A floor robot charges by parking over two sprung dock contacts. Each contact meets a metal pad under the robot's belly, and this is that pad; 120,000 are needed a year.

Distances run forward from the pad's screw, heights from the floor.

- Screw: 2.2 mm thread-forming, in a boss 4.8 mm across whose top is 17.5 mm up, inside the robot. The supply lead is soldered near it.
- The belly's outer face is 10 mm up. A slot in it, 10.6 mm wide, runs from 2.6 to 18.7 mm ahead of the screw.
- The dock's contact presses upward, centred about 12.5 mm ahead of the screw, and may land 5 mm off along the robot.
- Current: 1.2 A at 19 V.
- The pad is fitted from inside, and one screw must hold it.
- Wet floors, grit and daily rubbing.

The pad has to conduct, spring back and resist wet and wear. Phosphor bronze strip, 0.5 mm thick and nickel plated, does that, and a progressive die cuts and bends it in one pass.

It is a Z, 10 mm wide. A tail with a 2.4 mm hole lies on the boss, a riser goes down through the slot, and the contact face lies outside the belly at 9.45 mm. The bends have an inside radius of 1.5 mm, three times the thickness, so the metal doesn't crack.

The contact face reaches 20 mm ahead of the screw, 1.3 mm beyond the slot. There its tip lies under the belly's outer face, 0.05 mm from it. The dock's push is carried by the tip and the riser, so the face can't bend up into the slot, and one screw is enough.

The lower leg is 15.75 mm long and the slot 16.1 mm, so it drops through from inside and then slides forward.

CAD program (CadQuery, mm):

```python
"""Charging pad."""

import cadquery as cq

SMALL_CLEAR = 2.4
PAD_W = 10
PAD_T = 0.5
PAD_Z = (9.45, 17.5)
PAD_Y = (-20, -4.5, 4)
PAD_BEND_R = 1.5


(low, high), (tip, riser, tail), t = PAD_Z, PAD_Y, PAD_T
inner, outer = PAD_BEND_R, PAD_BEND_R + t
left, right = riser - t / 2, riser + t / 2

pad = (
    cq.Workplane("YZ")
    .moveTo(tip, low)
    .lineTo(right - outer, low)
    .tangentArcPoint((right, low + outer), relative=False)
    .lineTo(right, high - inner)
    .tangentArcPoint((right + inner, high), relative=False)
    .lineTo(tail, high)
    .lineTo(tail, high + t)
    .lineTo(left + outer, high + t)
    .tangentArcPoint((left, high + t - outer), relative=False)
    .lineTo(left, low + t + inner)
    .tangentArcPoint((left - inner, low + t), relative=False)
    .lineTo(tip, low + t)
    .close()
    .extrude(PAD_W / 2, both=True)
)
pad = pad.cut(cq.Workplane("XY").workplane(offset=high - 1).circle(SMALL_CLEAR / 2).extrude(3))

result = pad
```
